- This axle lets a palletizing arm's wrist hang from the forearm's tip. It's fixed in the wrist's two prongs; the forearm swings on it.
- All positions in mm from the middle plane, plus to the right.
- Prongs: 53 to 90 on both sides. The left is bored 50 and its outer face is 82 across; the right is bored 65.
- Forearm: two taper bearings of 35 bore, outer faces at ±38, and a 50 lip seal from -49 to -41.
- Right side: a sleeve of 35 bore, which fills the prong, runs from 38 to 74. An M35 nut, 8 wide, sets both bearings through it. A cap closes the prong at 90.
- Worst stop: 8.5 kN across the shaft and 530 N m of sideways tilt.
- Dust and water. 1,000 a year.

The bearings fix a 35 mm seat, so the first question is whether that's strong enough. The harder-pressed prong holds half of 8.5 kN plus 530 / 0.142 = 3.7 kN from the tilt. At about 42 mm from prong to bearing that makes 335 N m, or 80 MPa in the seat. In 42CrMo4 that leaves ample room for fatigue.

The shaft goes in from the left. A 50 mm part fills the left prong, serves as the seal's track and ends at -38 as the shoulder for the first bearing. From there one 35 mm diameter runs to 84, so both bearings and the sleeve slide on, and the nut has its thread with 2 mm to spare under the cap.

An 80 × 8 mm flange with four M6 holes holds the shaft to the prong, against turning and sliding. It's turned from bar, and the bearing seat is ground.

The part in build123d (millimetres):

```python
"""Wrist shaft."""

import math
from collections import namedtuple
from build123d import *

Holes = namedtuple("Holes", "places d depth kind pitch", defaults=("drill", None))  # kind: drill, flat, sink, ream or tap
Taper = namedtuple("Taper", "bore outside width cone cup")
FLIP = Rot(180, 0, 0)
ORIGIN = (0, 0)


def polar(r, angle, about=ORIGIN):
    return about[0] + r * math.cos(math.radians(angle)), about[1] + r * math.sin(math.radians(angle))


def spaced(count, first=0):
    return [first + 360 * k / count for k in range(count)]


def bolt_circle(d, angles, z=0):
    return [Pos(*polar(d / 2, a), z) for a in angles]


LEAD = 0.8  # lead-in chamfer
PLAY = 0.04  # slip fits, off the shaft
SLIDING = 0.02  # bearing rings that a nut sets or that float: g6 on the shaft, G7 in the bore
PITCH = {3: 0.5, 4: 0.7, 5: 0.8, 6: 1, 8: 1.25, 10: 1.5, 12: 1.75, 16: 2, 20: 2.5, 24: 3}
CLEAR = {3: 3.4, 4: 4.5, 5: 5.5, 6: 6.6, 8: 9, 10: 11, 12: 13.5, 16: 17.5, 20: 22, 24: 25}
WRIST_BEARING = Taper(35, 72, 18.25, 17, 15)
WRIST_SEAL = (50, 72, 8)
PRONG_OUT = 90
WRIST_CONE = 38
WRIST_NUT_Z = 74
WRIST_FLANGE = (80, 8)
WRIST_CIRCLE = 66
SINK_D = 11.2


def turned(profile):
    """A profile (r, z) revolved about Z."""
    with BuildPart() as part:
        with BuildSketch(Plane.XZ):
            Polygon(*profile, align=None)
        revolve(axis=Axis.Z)
    return part.part


def pilot_of(holes):
    """Diameter and full depth of the drill that starts these holes."""
    if holes.kind == "tap":
        pitch = holes.pitch or PITCH[holes.d]
        return round(holes.d - pitch, 1), holes.depth + 2 * pitch
    return round(holes.d) - 0.25 if holes.kind == "ream" else holes.d, holes.depth


def drill_holes(groups):
    for holes in groups:
        d, depth = pilot_of(holes)
        step = [(d / 2, holes.depth), (d / 2, depth)] if depth > holes.depth else []
        point = {"flat": 0, "ream": 0.3 * holes.d}.get(holes.kind, 0.3 * d)
        mouth = [(SINK_D / 2, 0), (d / 2, (SINK_D - d) / 2)] if holes.kind == "sink" else [(holes.d / 2, 0)]
        bit = turned([(r, -z) for r, z in [(0, 0), *mouth, (holes.d / 2, holes.depth), *step, (0, depth + point)]])
        add([place * bit for place in holes.places], mode=Mode.SUBTRACT)


def shaft_profile(start, *steps):
    """Outline of a stepped shaft from steps (diameter, end), each outer corner with a lead-in."""
    points, r0, z = [(0, start)], 0, start
    for d, end in (*steps, (0, None)):
        r = d / 2
        lead = LEAD if abs(r - r0) > 1.5 * LEAD else abs(r - r0)
        points += [(r0, z), (r - lead, z), (r, z + lead)] if r > r0 else [(r0, z - lead), (r0 - lead, z), (r, z)]
        r0, z = r, end
    return [p for p, q in zip(points, points[1:] + points[:1]) if math.dist(p, q) > 1e-6]


WRIST_SHAFT_END = WRIST_NUT_Z + 10
WRIST_SHAFT_PROFILE = shaft_profile(-PRONG_OUT - WRIST_FLANGE[1], (WRIST_FLANGE[0], -PRONG_OUT), (WRIST_SEAL[0] - PLAY, -WRIST_CONE),
                                    (WRIST_BEARING.bore - SLIDING, WRIST_SHAFT_END))
WRIST_SHAFT_HOLES = [Holes([p * FLIP for p in bolt_circle(WRIST_CIRCLE, spaced(4), -PRONG_OUT - WRIST_FLANGE[1])], CLEAR[6], WRIST_FLANGE[1] + 1)]
profile = WRIST_SHAFT_PROFILE
holes = WRIST_SHAFT_HOLES

with BuildPart() as part:
    with BuildSketch(Plane.XZ):
        Polygon(*profile, align=None)
    revolve(axis=Axis.Z)
    drill_holes(holes)

result = part.part
```
